This shell carries the stator and drive-end bearing of a 400 W servo motor and bolts it to the machine. Stations z run backward from the machine's face, in mm.
- Machine: bore 70 H7, 8 deep; four M6 cap screws on a 90 circle at 45°, heads 10 across, driven from behind.
- Bearing 42 × 12 at z 3 to 15, with a 42 × 1.75 circlip before it, and a 42 × 7 seal from z −6.5.
- Shaft collar, 24 across, behind z 15.
- Stator 72 across, z 24.5 to 54.5, shrunk in and potted. Its end turns reach forward to z 17.3, their insulators to 16 outside radius 30, with small pegs to 13.4 at radius 31.4.
- Rear shell: joint at z 60, spigot 75 × 5, four M4 at (±25, ±36).
- Room: 80 square.
- Loads: 640 N radial and 190 N axial at the bearing, 3.75 N m on the stator, 4.9 N m from the rear shell.
- About 90 W to lead away, up to 100 °C; IP65.
- 20,000 a year.

Heat, mass and volume point to die-cast A380, with only fits, faces and holes machined.

The stator's seat is bored to 71.93, so that it still grips when aluminium has outgrown steel by about 0.056 at 100 °C. A narrow shoulder at z 24.5 locates it.

The M6 screws lie inside the square body, so its long corners are open channels. Beside the stator the corner is hollowed to 39.7 from the axis: a screw head clears it by 0.3, and 3.7 of wall remains over the seat.

One 42 bore, open at the front, takes bearing, circlip and seal. Its 32 throat leaves a shoulder for the outer ring and passes the collar. The bearing's hub stands on a 4 mm end wall with four ribs on each side and ends at z 17, short of the end turns.

A relief at the spigot's root lets the flange, about 7 thick, seat flat. Tapered slots core out the thick corners, which would otherwise cool last and turn porous.

CAD program (build123d, mm):

```python
"""Front housing."""

from functools import cache
from math import cos, radians, sin, tan
from build123d import *

HALF = 40                       # half the square; also the height of the shaft
SEAM_Z = 60                     # front housing to rear housing
EDGE_R, END_R = 0.7, 0.5        # on the long edges of the castings, and on those across
SEAM_W, SEAM_DEPTH = 0.6, 0.3   # the fine rebate at each joint
DIE_STEP = 0.15                 # where the parts of a die meet
STOCK = 0.5                     # on cast faces that are machined
DRAFT_IN = 1.5
PAD = [(22.3, HALF), (25.2, 38.5), (26, 28)]
LUG = [(26.5, HALF), (28.4, 38.5), (29, 29)]
CHANNEL = [(32, 25.7), (38.5, 25.2), (HALF, 22.3)]
FLANGE_T, FLANGE_R, FLANGE_PARTING = 7, 53, 3
GATE_W, GATE_T, GATE_STUB = 46, 1.6, 0.1    # what is left of the gate, on the flange's edge
SPIGOT_D, SPIGOT_H = 70, 6.5
RELIEF_W, RELIEF_DEPTH = 2.5, 0.3
BOLT_CIRCLE, BOLT_HOLE = 90, 6.6
BOLT_ROOM, FLUTE_R, FLUTE_Z = 5.3, 10, (42, 50)     # the swell is hollowed to clear the head of an ISO 4762 M6, and runs out
NECK_R, BARREL_R = 39.4, 41     # in the corner channels, before and round the stator
SWELL_Z = (16, 29)
STEP_Z, STEP_ANGLE = 41.3, 40   # where the flat widens into the lugs
WEB_Z = (2, 6)                  # the end wall between its ribs
NOSE_POCKET_R = (25.5, 31.5)
HUB_R, HUB_END_Z, RIB_W, RIB_Z = 24.5, 17, 3, 12
THROAT_D = 32                   # behind the bearing
REGISTER_D, REGISTER_L = 75, 5
SHRINK = 0.07                   # the stator's seat is so much smaller than the stator
HOUSING_SCREW = (25, 36)
FLANGE_CORES = [((18.8, 35.3), (21, 34.7), 5.8, 32), ((35.3, 18.8), (34.7, 21), 5.8, 32)]
FRONT_SEAM_CORES = [((18.4, 36.4), (18.8, 36.3), 4.4, 21), ((36.3, 19), (35.7, 21), 4.4, 21)]
LEAD_IN = 0.5
SWING = 54                      # clears the corners of the body
FRONT_BEARING, FRONT_BEARING_Z = (20, 42, 12), 3        # 6004-2Z C3
CIRCLIP_T, CIRCLIP_GROOVE_D, CIRCLIP_GROOVE_W = 1.75, 44.5, 1.85    # DIN 472
STACK_Z = 24.5
STATOR_D = 72
THREAD_PITCH = {2: 0.4, 3: 0.5, 4: 0.7, 6: 1}
HOUSING_TAP = (10, 12)
LEAD_HOLE = (1.25, 1.55, 10)    # cored ahead of an M4 tap drill: radius at floor and mouth, depth
BASE, TOP = (Align.CENTER, Align.CENTER, Align.MIN), (Align.CENTER, Align.CENTER, Align.MAX)


def polar(r, angle):
    return r * cos(radians(angle)), r * sin(radians(angle))


def circle_of(r, count, start):
    return [polar(r, start + k * 360 / count) for k in range(count)]


def corners(x, y):
    return [(x, y), (-x, y), (-x, -y), (x, -y)]


def lean(depth, angle):
    return depth * tan(radians(angle))


def outline(quarter, inset=0, z=0):
    """A section of the body with rounded edges, from a quarter of it."""
    half = quarter + [(x, -y) for x, y in reversed(quarter)]
    with BuildSketch(Plane.XY.offset(z)) as section:
        Polygon(*reversed(half + [(-x, y) for x, y in reversed(half)]), align=None)
        if inset:
            offset(amount=-inset, kind=Kind.INTERSECTION)
        fillet(section.vertices(), EDGE_R)
    return section.sketch


def profile(points, rounds=None):
    """A half section (radius, z) to revolve; rounds: {index of a point: radius}."""
    with BuildSketch(Plane.XZ) as section:
        Polygon(*points, align=None)
        for index, radius in (rounds or {}).items():
            fillet(section.vertices().sort_by_distance(points[index])[0], radius)
    return section.sketch


def ring(inner, outer, z0, z1, edge=0):
    """The half section of a ring between two diameters, with chamfered edges."""
    with BuildSketch(Plane.XZ) as section:
        with Locations((inner / 2, z0)):
            Rectangle((outer - inner) / 2, z1 - z0, align=Align.MIN)
        if edge:
            chamfer(section.vertices().filter_by(lambda v: v.X > 0), edge)
    return section.sketch


def tapped(d, depths):
    """A blind tapped hole from z = 0 downward, with the drill's run-on and point."""
    thread, drilled = depths
    core = (d - THREAD_PITCH[d]) / 2
    with BuildPart() as hole:
        revolve(profile([(0, 0), (d / 2, 0), (d / 2, -thread), (core, -thread), (core, -drilled), (0, -drilled - lean(core, 20))]), Axis.Z)
    return hole.part


def cores(slots, z, way):
    """Tapered slots, in all four quarters, that run from the face at z along way (1 or -1)."""
    with BuildPart() as steel:
        for a, b, width, depth in slots:
            with BuildSketch(Plane.XY.offset(z)):
                for sx, sy in corners(1, 1):
                    start, end = Vector(sx * a[0], sy * a[1]), Vector(sx * b[0], sy * b[1])
                    SlotCenterPoint((start + end) / 2, end, width)
            extrude(amount=way * depth, taper=0.8 if depth > 20 else 2)
    return steel.part


def ramp_edges(part):
    """The edges of the faces that slope toward the front, but for those on the front end."""
    front = part.bounding_box().min.Z + 0.1
    return [edge for face in part.faces() if -0.95 < face.normal_at().Z < -0.1 for edge in face.edges() if edge.center().Z > front]


def beyond(contour, z):
    """The half section of all that lies between a turned contour and the plane at z."""
    return profile([*contour, (contour[-1][0], z), (contour[0][0], z)])


FRONT_BEARING_END = FRONT_BEARING_Z + FRONT_BEARING[2]
CIRCLIP_Z = FRONT_BEARING_Z - CIRCLIP_T
BOLTS = circle_of(BOLT_CIRCLE / 2, 4, 45)


@cache
def front_room():
    """The hollow for the stator, round the bearing's hub and its ribs."""
    mouth, step = STATOR_D / 2 - 0.25, SEAM_Z - REGISTER_L
    floor = mouth - lean(step - WEB_Z[1], 1.3)
    with BuildPart() as room:
        revolve(profile([(0, HUB_END_Z), (HUB_R, HUB_END_Z), (HUB_R + 0.5, WEB_Z[1]), (floor, WEB_Z[1]), (mouth, step), (REGISTER_D / 2 - 0.7, step),
                         (REGISTER_D / 2 - 0.3, SEAM_Z + STOCK), (0, SEAM_Z + STOCK)], {1: 1, 2: 1.5, 3: 1.5, 5: 0.5}), Axis.Z)
        with BuildSketch(Plane.XY.offset(RIB_Z)):
            with PolarLocations(HUB_R + 6, 4, 45):
                Rectangle(14, RIB_W)
        extrude(amount=WEB_Z[1] - RIB_Z - 1, taper=-3, mode=Mode.SUBTRACT)
    return room.part


@cache
def front_casting():
    """The front housing as it leaves the die; z = 0 is the flange face."""
    end = SEAM_Z - SEAM_W
    with BuildPart() as flange:
        with BuildSketch(Plane.XY.offset(-STOCK)) as plate:
            Rectangle(2 * HALF, 2 * HALF)
            Circle(FLANGE_R, mode=Mode.INTERSECT)
            fillet(plate.vertices(), 1.5)
            offset(amount=-DIE_STEP)
        extrude(amount=FLANGE_PARTING + STOCK)
        chamfer(flange.edges().group_by(Axis.Z)[0], 2 * STOCK)
        with BuildSketch(Plane.XY.offset(FLANGE_PARTING)):
            add(plate.sketch_local)
            offset(amount=DIE_STEP)
        extrude(amount=FLANGE_T + 2 * STOCK - FLANGE_PARTING + 1)
        with Locations((0, HALF + GATE_STUB, FLANGE_PARTING)):
            Box(GATE_W, 1, GATE_T, align=(Align.CENTER, Align.MAX, Align.MAX))
        revolve(profile([(0, FLANGE_T + 1.2), (2 * HALF, FLANGE_T - 1.2), (2 * HALF, 2 * FLANGE_T), (0, 2 * FLANGE_T)]), Axis.Z, mode=Mode.SUBTRACT)
        fillet([edge for edge in flange.edges() if edge.bounding_box().min.Z > FLANGE_T - 1 and edge.center().X ** 2 + edge.center().Y ** 2 > NECK_R ** 2], END_R)
    with BuildPart() as barrel:
        with BuildSketch(Plane.XZ):
            with BuildLine():
                Polyline((BARREL_R, SWELL_Z[1]), (BARREL_R, end), (0, end), (0, WEB_Z[1]), (NECK_R, WEB_Z[1]), (NECK_R, SWELL_Z[0]))
                TangentArc((BARREL_R, SWELL_Z[1]), (NECK_R, SWELL_Z[0]), tangent=(0, -1))
            make_face()
        revolve(axis=Axis.Z)
        Box(2 * HALF - 2, 2 * HALF - 2, end, align=BASE, mode=Mode.INTERSECT)
        centre = BOLT_CIRCLE / 2 - BOLT_ROOM + FLUTE_R
        with Locations((0, 0, FLUTE_Z[0])), PolarLocations(centre, 4, 45):
            Cylinder(FLUTE_R, FLUTE_Z[0], align=TOP, mode=Mode.SUBTRACT)
            Cone(FLUTE_R, centre - BARREL_R - 0.1, FLUTE_Z[1] - FLUTE_Z[0], align=BASE, mode=Mode.SUBTRACT)
    with BuildPart() as lugs:
        extrude(outline(LUG + [(LUG[-1][0], 20)], z=SWELL_Z[1]), end - SWELL_Z[1])
        across, along = polar(1, STEP_ANGLE)
        for side in (1, -1):
            split(bisect_by=Plane((side * PAD[0][0], HALF, STEP_Z), z_dir=(side * across, lean(1, 3), -along)), keep=Keep.BOTTOM)
        split(bisect_by=Plane.XZ, keep=Keep.BOTTOM)
        fillet([edge for edge in ramp_edges(lugs.part) if edge.center().Y > 1], END_R)
        mirror(about=Plane.XZ)
    with BuildPart() as pockets:
        nose, (inner, outer) = -SPIGOT_H - STOCK, NOSE_POCKET_R
        revolve(profile([(inner - 0.5, nose), (outer + 0.5, nose), (outer, WEB_Z[0]), (inner, WEB_Z[0])], {2: 1.5, 3: 1.5}), Axis.Z)
        with BuildSketch(Plane.XY.offset(nose + 2)):
            with PolarLocations((inner + outer) / 2, 4, 45):
                Rectangle(14, RIB_W)
        extrude(amount=WEB_Z[0] - nose, taper=-3, mode=Mode.SUBTRACT)
        bore, shoulder = FRONT_BEARING[1] / 2 - 0.25, FRONT_BEARING_END - STOCK
        revolve(profile([(0, nose), (bore, nose), (bore - lean(shoulder - nose, DRAFT_IN), shoulder), (THROAT_D / 2 - 0.3, shoulder), (THROAT_D / 2 - STOCK, HUB_END_Z),
                         (0, HUB_END_Z)], {2: 0.8}), Axis.Z)
    with BuildPart() as casting:
        add(flange.part)
        add(barrel.part)
        pads = PAD + [(y, x) for x, y in reversed(PAD)]
        extrude(outline(pads, z=FLANGE_PARTING), end - FLANGE_PARTING)
        add(lugs.part)
        extrude(outline(LUG + CHANNEL, SEAM_DEPTH, end), SEAM_W + STOCK)
        revolve(profile([(0, 0), (SPIGOT_D / 2 + 0.6, 0), (SPIGOT_D / 2 + 0.3, nose), (0, nose)]), Axis.Z)
        add(front_room(), mode=Mode.SUBTRACT)
        add(pockets.part, mode=Mode.SUBTRACT)
        add(cores(FLANGE_CORES, -STOCK, 1), mode=Mode.SUBTRACT)
        add(cores(FRONT_SEAM_CORES, SEAM_Z + STOCK, -1), mode=Mode.SUBTRACT)
        with Locations(*[(x, y, SEAM_Z + STOCK) for x, y in corners(*HOUSING_SCREW)]):
            Cone(*LEAD_HOLE, align=TOP, mode=Mode.SUBTRACT)
    return casting.part


def front_contours():
    """The turned faces, (radius, z), each as the tool follows it."""
    spigot, bearing, stator, register = SPIGOT_D / 2, FRONT_BEARING[1] / 2, (STATOR_D - SHRINK) / 2, REGISTER_D / 2
    step, throat = SEAM_Z - REGISTER_L - STOCK, THROAT_D / 2
    return {
        "flange": [(throat, -SPIGOT_H), (spigot - LEAD_IN, -SPIGOT_H), (spigot, -SPIGOT_H + LEAD_IN), (spigot, 0), (SWING, 0)],
        "joint": [(stator, SEAM_Z), (SWING, SEAM_Z)],
        "bearing": [(bearing + LEAD_IN, -SPIGOT_H), (bearing, -SPIGOT_H + LEAD_IN), (bearing, FRONT_BEARING_END), (throat, FRONT_BEARING_END),
                    (throat, HUB_END_Z + 1), (throat - 1.5, HUB_END_Z + 1)],
        "stator": [(register + LEAD_IN, SEAM_Z), (register, SEAM_Z - LEAD_IN), (register, step), (stator + LEAD_IN, step), (stator, step - LEAD_IN),
                   (stator, STACK_Z + 1.5), (stator + 0.2, STACK_Z + 0.7), (stator + 0.2, STACK_Z), (stator - 2, STACK_Z)],
    }


def bored(contour):
    """The half section of all that lies inside a bored contour, up to 1 beyond its mouth."""
    (r, z), inward = contour[0], contour[-1][1] - contour[0][1]
    mouth = z - inward / abs(inward)
    return profile([(r, mouth), *contour, (0, contour[-1][1]), (0, mouth)])


turned = front_contours()
with BuildPart() as housing:
    add(front_casting())
    revolve(beyond(turned["flange"], -SPIGOT_H - 1), Axis.Z, mode=Mode.SUBTRACT)
    revolve(ring(SPIGOT_D - 2 * RELIEF_DEPTH, SPIGOT_D + 1, -RELIEF_W, 0), Axis.Z, mode=Mode.SUBTRACT)
    revolve(beyond(turned["joint"], SEAM_Z + 1), Axis.Z, mode=Mode.SUBTRACT)
    for seat in ("bearing", "stator"):
        revolve(bored(turned[seat]), Axis.Z, mode=Mode.SUBTRACT)
    revolve(ring(THROAT_D, CIRCLIP_GROOVE_D, CIRCLIP_Z, CIRCLIP_Z + CIRCLIP_GROOVE_W), Axis.Z, mode=Mode.SUBTRACT)
    with BuildSketch():
        with Locations(*BOLTS):
            Circle(BOLT_HOLE / 2)
    extrude(amount=FLANGE_T + 1, mode=Mode.SUBTRACT)
    with Locations(*[(x, y, SEAM_Z) for x, y in corners(*HOUSING_SCREW)]):
        add(tapped(4, HOUSING_TAP), mode=Mode.SUBTRACT)

result = housing.part
```
